Every coil of a twelve-tooth servo motor stator ends on two 0.6 mm pins, 4.2 mm long, and this piece holds them, guides the wire over the stack's rear end and supports a ring-shaped circuit board. With heights from the stack's end and radii from the motor axis, the board's underside lies at 5 mm and is 1 mm thick, the pins stand at 17.15 mm radius, 5 degrees to each side of the tooth's middle, the 3.3 mm tooth has 0.25 mm films along its flanks that reach 1.5 mm and are bonded to this piece, and the winding of 0.315 mm wire lies between radii 13.16 and 15.93 mm. The wire, wrapped three times round each pin and soldered, carries up to 141 V at 114 °C; a 12.3 mm radius mandrel stands inside while epoxy potting is poured over coils, joints and board, the housing's bore has 18.5 mm radius, and we need 720,000 a year.

Wire guide, pin holder and board support are one moulding, so the pins keep their place from winding to soldering. Flame-retardant glass-filled PBT is moulded straight over them.

A 3.36 mm saddle with 0.5 mm rounds turns the wire 2 mm above the stack. On its outer side a block, 5.2 mm wide, runs from 1.5 to 3.8 mm, so the joints stand 3.8 mm above the steel. It grips 1.5 mm of each pin, so 2.7 mm stands free and passes the board by 0.5 mm.

Between the pins a pillar, 1.3 mm wide and 1.2 mm high, carries the board. Three turns of wire take 0.95 mm of that height, and the 0.54 mm beside each pin admits one wire's thickness. The block's corners reach 18.3 mm radius and clear the housing by 0.2 mm. The wrapped joints come within 0.7 mm of it, where the potting insulates them.

The part in CadQuery (millimetres):

```python
"""Terminal insulator. The bobbin's rear end: its outer cheek is a block, moulded over the two pins, with a pillar that carries the connection board.

z runs rearward from the middle of the stack, whose end is at z = 13.65; y runs outward from the motor's axis.
"""

from math import cos, radians, sin
import cadquery as cq

LAMINATION = 0.35
LAMINATIONS = 78
STACK = LAMINATION * LAMINATIONS
TOOTH_W = 3.3
TOOTH_ROOT = 12.85
SLOT_BACK = 16.3
LINER_T = 0.25
LINER_PAST = 1.5
BOBBIN_PLAY = 0.06
BOBBIN_END_PLAY = 0.1
SADDLE_R, CHEEK_T, CHEEK_W, CHEEK_H = 0.5, 0.8, 2.4, 1.8
TAPE_T = 0.06
BLOCK_W, BLOCK_OUT, BLOCK_H, PILLAR_W, PILLAR_H = 5.2, 18.1, 2.3, 1.3, 1.2
PIN_D = 0.6
PIN_DEPTH = 1.5
PIN_R = 17.15
PIN_ANGLE = 5
LINER_IN, LINER_OUT, LINER_END = TOOTH_ROOT + TAPE_T, SLOT_BACK - TAPE_T - BOBBIN_PLAY, STACK / 2 + LINER_PAST
COIL_IN, COIL_OUT = LINER_IN + LINER_T, LINER_OUT - LINER_T
SADDLE_W, SADDLE_FOOT, SADDLE_TOP = TOOTH_W + BOBBIN_PLAY, STACK / 2 + BOBBIN_END_PLAY, LINER_END + SADDLE_R
BLOCK_TOP = LINER_END + BLOCK_H


def polar(r, angle):
    return r * cos(radians(angle)), r * sin(radians(angle))


PINS = [polar(PIN_R, 90 + side * PIN_ANGLE) for side in (-1, 1)]
OUTWARD = (True, False, False)


def block(width, y, depth, foot, height):
    return cq.Workplane("XY", origin=(0, y, foot)).box(width, depth, height, centered=OUTWARD)


# a saddle between two cheeks
saddle = (
    block(SADDLE_W, COIL_IN, COIL_OUT - COIL_IN, SADDLE_FOOT, SADDLE_TOP - SADDLE_FOOT)
    .edges("|Y and >Z")
    .fillet(SADDLE_R)
)
inner_cheek = block(CHEEK_W, COIL_IN - CHEEK_T, CHEEK_T, SADDLE_FOOT, SADDLE_TOP - SADDLE_FOOT + CHEEK_H)
outer_cheek = block(CHEEK_W, COIL_OUT, CHEEK_T, SADDLE_FOOT, BLOCK_TOP - SADDLE_FOOT)

terminal_block = block(BLOCK_W, COIL_OUT, BLOCK_OUT - COIL_OUT, LINER_END, BLOCK_H)
pillar = block(PILLAR_W, COIL_OUT, BLOCK_OUT - COIL_OUT, BLOCK_TOP, PILLAR_H)

pins = (
    cq.Workplane("XY", origin=(0, 0, BLOCK_TOP))
    .pushPoints(PINS)
    .circle(PIN_D / 2)
    .extrude(-PIN_DEPTH)
)

result = (
    saddle
    .union(inner_cheek)
    .union(outer_cheek)
    .union(terminal_block)
    .union(pillar)
    .cut(pins)
)
```
